Design the lid over a lamp socket's spring in a UV robot's tower head.

- The socket slides in an upright tube, 30 mm outside and 27 mm inside, whose end is flush with a 4 mm steel plate.
- The spring is 25 mm outside and 22 mm inside. It presses up with 11 N, and with 19 N when someone lifts the lamp to change it.
- The socket's lead, 4.7 mm thick with fluoropolymer insulation, leaves upward through the spring. It moves through 38 mm at each lamp change and must not chafe.
- Two M3 threads in the plate: 8 mm from the tube's axis toward the tower's centre, and 23 mm to either side.
- A technician must be able to take out one spring without disturbing the others.
- 2,400 a year.

Nineteen newtons need hardly any strength; the lead decides this part. It needs a soft edge, so I plan a stock silicone grommet in an 18 mm hole. Its lip is 21 mm across and sits inside the 22 mm spring, while the spring bears on bare metal round it. The grommet is made for 4 mm sheet, which sets the thickness.

The outline is a 30 mm disc, as large as the tube, joined to a strip of 12 × 56 mm that reaches both screws. The strip is offset by 8 mm to follow the threads. Each socket has its own lid, so one spring comes out alone.

I cut it by laser from 5052 aluminium sheet. It is flat, so there is nothing to bend, and tumbling takes the burrs off before the grommet goes in. The 3.4 mm holes give the M3 screws a little play.

The model, in CadQuery:

```python
"""Spring retainer."""

import cadquery as cq

PLATE = 4
SLEEVE_D = 30
LEAD_HOLE = 18
RETAINER_SCREWS = [(-8, y) for y in (-23, 23)]
CLEAR = {3: 3.4, 4: 4.5, 5: 5.5, 6: 6.6, 8: 9, 10: 11}

result = (
    cq.Workplane("XY")
    .center(RETAINER_SCREWS[0][0], 0)
    .rect(12, 56)
    .extrude(PLATE)
    .edges("|Z")
    .fillet(4)
    .union(cq.Workplane("XY").circle(SLEEVE_D / 2).extrude(PLATE))
    .faces(">Z")
    .workplane(origin=(0, 0, PLATE))
    .hole(LEAD_HOLE)
    .pushPoints(RETAINER_SCREWS)
    .hole(CLEAR[3])
)
```
